The front of a mobile robot has a long recess that keeps its fittings from being knocked. This piece lines it. Datum: centre of the opening, seen from outside, mm.
- Opening 800 x 75 in a 3 mm cover and a 6 mm wall. The visible floor lies 45 behind the cover's face.
- M4 threads through the wall at ±220, ±50, used from inside.
- Frame plates stand 78 behind the wall's inner face.
- Fittings on the floor line: antenna with M10 stud at 345; 22 mm rotary switch at 225; speaker 190 x 60 at 0, M5 screws at ±82, its lead leaving behind it at -40; 60 mm fan at -200, which needs air and a finger guard; its two screws are at (25, 25) and (-25, -25) from its centre, and its blades turn 6 behind its front.
- Dry indoor air, light loads.
- 150 a year.

A shallow tray with flanges suits bent sheet: 2 mm 5052, laser-cut with every hole and folded. Inside it matches the opening, 800 x 75, and is 36 deep, which with wall and cover makes 45.

Only the long sides have flanges, 20 wide, that lie against the wall's inner face and take the four M4 screws. The short ends are plain upturns. The corners stay open for about 4 mm so that the bends don't run into each other.

Seven slots, 4 mm wide and 6 apart, are cut in the floor as the fan's grille. They are 54, 52, 46 and 36 long from the middle outward. They also keep fingers out: a 4 mm slot needs 2 mm to the blades (ISO 13857), and these turn 8 behind the floor's face, so no separate guard is needed. Five slots of 6 mm would need 10 mm, 2 more than there is, and their open area would be only 4% larger. Behind the speaker are two 28 mm holes, of which its lead uses one. The floor's back lies 38 behind the wall's inner face, leaving 40 for fan and switch.

CAD program (FreeCAD, mm):

```python
"""Recess pan. The dark pan behind the opening in the robot's front; z = 0 is its visible floor."""

import math

import FreeCAD as App
import Part
from FreeCAD import Vector

SIDES = (1, -1)  # the two signs of mirrored places
CLEAR = {3: 3.4, 4: 4.5, 5: 5.5, 6: 6.6, 8: 9, 10: 11, 12: 13.5, 16: 17}  # ISO 273 clearance holes
COVER_T = 3
RECESS_HALF = 400
RECESS_H = 75
RECESS_DEEP = 45
STOP_HOLE = 22.5
WALL_T = 6
PAN_T, PAN_FLANGE, PAN_SCREWS = 2, 20, [(i * 220, j * 50) for i in SIDES for j in SIDES]
ANTENNA_Y = 345
SWITCH_Y = 225
FAN_Y = -200
FAN_PITCH = 50
BLOCK_SCREW_Y = 82
CONTACT_Y = 40


def outline(points):
    """A closed outline; a third number rounds that corner."""
    corners = []
    for before, point, after in zip(points[-1:] + points[:-1], points, points[1:] + points[:1]):
        corner = Vector(point[0], point[1], 0)
        if len(point) == 2:
            corners.append((corner,))
            continue
        radius = point[2]
        back = (Vector(before[0], before[1], 0) - corner).normalize()
        ahead = (Vector(after[0], after[1], 0) - corner).normalize()
        half = back.getAngle(ahead) / 2
        reach = radius / math.tan(half)
        middle = corner + (back + ahead).normalize() * (radius / math.sin(half) - radius)
        corners.append((corner + back * reach, middle, corner + ahead * reach))
    edges = []
    for this, following in zip(corners, corners[1:] + corners[:1]):
        if len(this) == 3:
            edges.append(Part.Arc(*this).toShape())
        edges.append(Part.LineSegment(this[-1], following[0]).toShape())
    return Part.Face(Part.Wire(edges))


def bent(points, thickness, radius):
    """The section of a sheet that lies to the left of the points, bent to that inside radius."""
    path = [Vector(x, y, 0) for x, y in points]
    ways = [(b - a).normalize() for a, b in zip(path, path[1:])]
    near, far = [], []
    for point, a, b in zip(path, ways[:1] + ways, ways + ways[-1:]):
        behind = point + Vector(-a.y - b.y, a.x + b.x, 0) * (thickness / (1 + a.dot(b)))
        turn = a.cross(b).z
        radii = [(), ()] if abs(turn) < 1e-6 else [(radius + thickness,), (radius,)][::1 if turn > 0 else -1]
        near.append((point.x, point.y, *radii[0]))
        far.append((behind.x, behind.y, *radii[1]))
    return outline(near + far[::-1])


def sheet(section, half_length, rotation):
    """The section extruded to both sides, then turned into place."""
    section.translate(Vector(0, 0, -half_length))
    solid = section.extrude(Vector(0, 0, 2 * half_length))
    return solid.transformed(App.Placement(Vector(0, 0, 0), rotation).toMatrix())


def holes(points, d):
    """Cutters through the full height of the pan."""
    return [Part.makeCylinder(d / 2, PAN_DEEP + PAN_T + 2, Vector(x, y, -PAN_T - 1)) for x, y in points]


def slot(x, y, length, width):
    r = width / 2
    left, right = x - length / 2, x + length / 2
    return Part.Face(Part.Wire([
        Part.LineSegment(Vector(left + r, y - r, 0), Vector(right - r, y - r, 0)).toShape(),
        Part.Arc(Vector(right - r, y - r, 0), Vector(right, y, 0), Vector(right - r, y + r, 0)).toShape(),
        Part.LineSegment(Vector(right - r, y + r, 0), Vector(left + r, y + r, 0)).toShape(),
        Part.Arc(Vector(left + r, y + r, 0), Vector(left, y, 0), Vector(left + r, y - r, 0)).toShape(),
    ]))


FAN_HOLES = [(FAN_Y + s * FAN_PITCH / 2, s * FAN_PITCH / 2) for s in SIDES]
BLOCK_HOLES = [(s * BLOCK_SCREW_Y, 0) for s in SIDES]
CONTACT_HOLES = [(s * CONTACT_Y, 0) for s in SIDES]
PAN_DEEP = RECESS_DEEP - COVER_T - WALL_T

high, wide, t = RECESS_H / 2, RECESS_HALF, PAN_T
hat = [(-high - PAN_FLANGE, PAN_DEEP), (-high, PAN_DEEP), (-high, 0), (high, 0), (high, PAN_DEEP), (high + PAN_FLANGE, PAN_DEEP)]
ends = [(wide, PAN_DEEP), (wide, 0), (-wide, 0), (-wide, PAN_DEEP)]
to_yz = App.Rotation(Vector(1, 1, 1), 120)
to_xz = App.Rotation(Vector(1, 0, 0), 90)

part = sheet(bent(hat[::-1], t, t), wide - 2 * t, to_yz)
part = part.fuse(sheet(bent(ends, t, t), high - 2 * t, to_xz)).removeSplitter()

cutters = holes(PAN_SCREWS, CLEAR[4])
cutters += holes(BLOCK_HOLES, CLEAR[5])
cutters += holes(FAN_HOLES, CLEAR[4])
cutters += holes(CONTACT_HOLES, 28)
cutters += holes([(SWITCH_Y, 0)], STOP_HOLE)
cutters += holes([(ANTENNA_Y, 0)], CLEAR[10])
# fan grille; slots over 4 wide would let a finger reach the blades
for k, length in zip(range(-3, 4), (36, 46, 52, 54, 52, 46, 36)):
    cutters.append(slot(FAN_Y, 6 * k, length, 4).extrude(Vector(0, 0, -t)))

result = part.cut(cutters).removeSplitter()
Part.show(result)
```
